The user of our opera glasses holds them up by a slim handle. This is the section that lies in the palm. It fits over a brass core tube, 9 mm in diameter, that takes all bending.

Measure from its upper end. There it meets a metal band 15.3 mm across. At 48 mm it meets a metal ring 18 mm across. Both should stand slightly proud of it. In the carrying case the handle lies beside the barrels, and the section may be at most 22 mm across.

A pull of up to 100 N on the handle must not shift it, and a relaxed hand should not slide off the end. It is handled with bare, warm hands indoors. The look is dark mother-of-pearl laid in lengthwise strips, as on the barrels, which have eight. The volume is 1,000 a year.

To keep a relaxed hand from sliding off, the section swells towards its end. It runs straight at 14.5 mm for the first 18 mm, widens in a smooth curve to about 19.4 mm near 44 mm, and closes to 17.8 mm at the end ring. Band and ring therefore stand 0.4 and 0.1 mm proud.

It is turned from pearlised acetate on a copying lathe, drilled and buffed. Eight separate strips would have to be fitted to a double curve. One sleeve with eight engraved joints, right-angled vees 0.2 mm deep that follow the contour, gives the same look. The wall is 2.7 mm at its thinnest, so the vees do no harm.

The bore is 9.1 mm, which leaves 0.05 mm all round for cement. Over 48 mm of tube the glued area is about 1,360 mm², so 100 N loads it by only 0.07 MPa.

The part in FreeCAD (millimetres):

```python
"""Lower grip, drawn upside down: its upper end is at z = 0, and z runs down the handle to the end ring."""

import FreeCAD as App
import Part
from FreeCAD import Vector

GAP = 0.1  # room for cement between core tube and bore, on the diameter
STRIPS, SEAM_DEPTH = 8, 0.2  # each set of shell strips is one sleeve with engraved joints
GRIP_D = 14.5
LOWER_L, FLARE_Z, BULB_D, BULB_Z, BUTT_D = 48, 18, 19, 42, 17.8
CORE_D = 9


def end_of(edge):
    """The end point of an edge and its unit tangent there."""
    return edge.valueAt(edge.LastParameter), edge.tangentAt(edge.LastParameter)


def tangent_arc(edge, end):
    """An arc that carries on smoothly from an edge to the end point."""
    start, tangent = end_of(edge)
    chord = end - start
    bisector = tangent + chord / chord.Length
    middle = start + bisector * (chord.Length / bisector.Length**2)
    return Part.Arc(start, middle, end).toShape()


def contour(z):
    """The outline of the grip in the XZ plane, from z to the butt."""
    straight = Part.makeLine(Vector(GRIP_D / 2, 0, z), Vector(GRIP_D / 2, 0, FLARE_Z))
    flare = tangent_arc(straight, Vector(BULB_D / 2, 0, BULB_Z))
    bulb = tangent_arc(flare, Vector(BUTT_D / 2, 0, LOWER_L))
    return [straight, flare, bulb]


def seams(body):
    """Engraves the joints between the strips along the contour, as right-angled vees."""
    path = contour(-1)
    end, tangent = end_of(path[-1])
    path.append(Part.makeLine(end, end + tangent))
    x = GRIP_D / 2
    vee = Part.makePolygon([
        Vector(x - SEAM_DEPTH, 0, -1),
        Vector(x + SEAM_DEPTH, -2 * SEAM_DEPTH, -1),
        Vector(x + SEAM_DEPTH, 2 * SEAM_DEPTH, -1),
        Vector(x - SEAM_DEPTH, 0, -1),
    ])
    joint = Part.Wire(path).makePipeShell([vee], True, False)
    for i in range(STRIPS):
        body = body.cut(joint.rotated(Vector(0, 0, 0), Vector(0, 0, 1), i * 360 / STRIPS))
    return body


bore_r = (CORE_D + GAP) / 2

inside = Part.makePolygon([
    Vector(BUTT_D / 2, 0, LOWER_L),
    Vector(bore_r, 0, LOWER_L),
    Vector(bore_r, 0, 0),
    Vector(GRIP_D / 2, 0, 0),
])
profile = Part.Face(Part.Wire(contour(0) + inside.Edges))
grip = profile.revolve(Vector(0, 0, 0), Vector(0, 0, 1), 360)

result = seams(grip)
Part.show(result)
```
